Four of these stack two circuit boards behind a small motor and keep both centred, because each board carries an angle sensor that must line up with a magnet. From the rear face of the front board, which is 0.8 mm thick with 3.1 holes, the second board lies 3.0 behind and is 1.0 thick with the same holes; ahead of the front board stand metal posts with a 3.03 bore, 1.9 deep, and an M2 thread below. One M2 x 10 screw per post comes from behind through everything. The only load is the screw's clamping force, the space is dry, the front board should be handled as one piece with its spacers, and the yearly need is 3,200.

The boards' 3.1 holes are too loose to locate from the screws, so each spacer has a 3 mm spigot at both ends. The front one is 2.2 long: it passes the 0.8 board and enters the post's bore by 1.4. The rear one is 0.8 long in a 1.0 board, so the screw head clamps the board and not the spacer.

Between them a 4.4 mm collar, exactly 3.0 long, sets the gap. A 2.2 bore clears the M2 screw and leaves 0.4 mm of wall in the spigots.

I turn it from brass bar, so it can be soldered into the front board. No loose spacers then have to be held while the boards are stacked. Small chamfers on the spigots lead them in.

The part in build123d (millimetres):

```python
"""Board spacer. Its long spigot passes the front board and enters a post; the short one enters the second board."""

from build123d import *

EDGE = 0.2
M2_CLEAR = 2.2
BOARD_GAP = 3
SPACER_D = 4.4
SPACER_SPIGOT_D = 3
SPACER_SPIGOT_L = 2.2
SPACER_TOP_L = 0.8


def section(points):
    """Half section of a turned shape, from (diameter, z) corners."""
    with BuildSketch(Plane.XZ, mode=Mode.PRIVATE) as half:
        Polygon(*[(d / 2, z) for d, z in points], align=None)
    return half.sketch


top, tip = BOARD_GAP + SPACER_TOP_L, SPACER_SPIGOT_D - 2 * EDGE
with BuildPart() as spacer:
    revolve(section([(M2_CLEAR, -SPACER_SPIGOT_L), (tip, -SPACER_SPIGOT_L), (SPACER_SPIGOT_D, EDGE - SPACER_SPIGOT_L), (SPACER_SPIGOT_D, 0), (SPACER_D, 0),
                     (SPACER_D, BOARD_GAP), (SPACER_SPIGOT_D, BOARD_GAP), (SPACER_SPIGOT_D, top - EDGE), (tip, top), (M2_CLEAR, top)]), Axis.Z)

result = spacer.part
```
